A serving robot has a touch-sensing strip along the lower front of its round base. This part covers the left half of it, passes a touch on to it and protects it from chair legs and shoes.

Measured from the robot's vertical axis and the floor:
- The cover behind is a cylinder of 243 mm radius with its lower edge at 22 mm.
- The strip is stuck to that cover: 3 mm thick, from 30 to 43 mm high, from the middle plane to 194 mm left of it.
- A matching right half meets this one at the middle plane, with 0.4 mm between them.
- Stay within 260 mm of the axis.
- A light touch must press the strip; knocks reach about 100 N.
- Indoor use, wet mopping and cleaning agents.
- 3,000 a year.

The part must yield over the strip yet stay fixed round it. I press it in EPDM, which is soft and stands up to mopping.

The body is 6 mm thick, from 22 to 51 mm high. A pocket in its back, 3 mm deep and 14 mm high, takes the strip with 0.5 mm to spare above and below. That leaves two 7.5 mm lands to bond to the cover. The pocket closes just past the strip's outer end, at 194 mm.

A plain face would spread a touch over its whole height and onto the lands. So a bead stands 3 mm proud in front of the strip, between 32 and 41 mm. It meets an obstacle first and presses on the strip alone. The outer edges are rounded to 3 mm, and the end slopes from 186 mm at the top to 203 mm at the foot. The slope cuts the upper land down from 7.5 mm to 1.8 mm at the pocket's outer corner, the narrowest place in the bond; past the pocket, the solid end is bonded too.

The part in CadQuery (millimetres):

```python
"""Bumper left."""

import math
import cadquery as cq

SEAM = 0.4  # gap between two covers
FAR = 300  # beyond the robot's plan
BASE_R = 243
BASE_Z0 = 22
STRIP_T = 3
BUMPER_R, BUMPER_Z, BUMPER_FOOT, BUMPER_TOP = 249, 51, 203, 186
BUMPER_BEAD = 3  # meets an obstacle first, and presses the collision strip
EDGE_Z0 = 30
EDGE_Z1 = 43
EDGE_ARC = (0.2, 52)


def sin(angle):
    return math.sin(math.radians(angle))


def edge_room(grow=0):
    end = (BASE_R + STRIP_T) * sin(EDGE_ARC[1]) + grow
    return (
        cq.Workplane("XY", origin=(0, 0, EDGE_Z0 - grow))
        .circle(BASE_R + STRIP_T)
        .circle(BASE_R - grow)
        .extrude(EDGE_Z1 - EDGE_Z0 + 2 * grow)
        .intersect(cq.Workplane("XY", origin=(0, -FAR, 0)).box(FAR, FAR + end, FAR, centered=False))
    )


def make_bumper_left():
    bead = [
        (BUMPER_R, EDGE_Z0 + 2),
        (BUMPER_R + BUMPER_BEAD, EDGE_Z0 + 5),
        (BUMPER_R + BUMPER_BEAD, EDGE_Z1 - 5),
        (BUMPER_R, EDGE_Z1 - 2),
    ]
    outermost = cq.selectors.RadiusNthSelector(-1)
    bumper = (
        cq.Workplane("XZ")
        .polyline([(BASE_R, BASE_Z0), (BUMPER_R, BASE_Z0), *bead, (BUMPER_R, BUMPER_Z), (BASE_R, BUMPER_Z)])
        .close()
        .revolve(360, (0, 0, 0), (0, 1, 0))
        .edges("%CIRCLE").edges(outermost).fillet(2)
        .edges("%CIRCLE").edges(">Z or <Z").edges(outermost).fillet(3)
    )
    ends = [
        (SEAM / 2, 0),
        (SEAM / 2, BUMPER_Z + 5),
        (BUMPER_TOP - 8, BUMPER_Z + 5),
        (BUMPER_FOOT - 2, BUMPER_Z - 10),
        (BUMPER_FOOT + 2, 0),
    ]
    span = (
        cq.Workplane("YZ")
        .polyline(ends)
        .close()
        .extrude(FAR)
        .edges(cq.selectors.NearestToPointSelector((FAR / 2, BUMPER_FOOT - 2, BUMPER_Z - 10)))
        .fillet(14)
    )
    return bumper.intersect(span).cut(edge_room(0.5))


result = make_bumper_left()
```
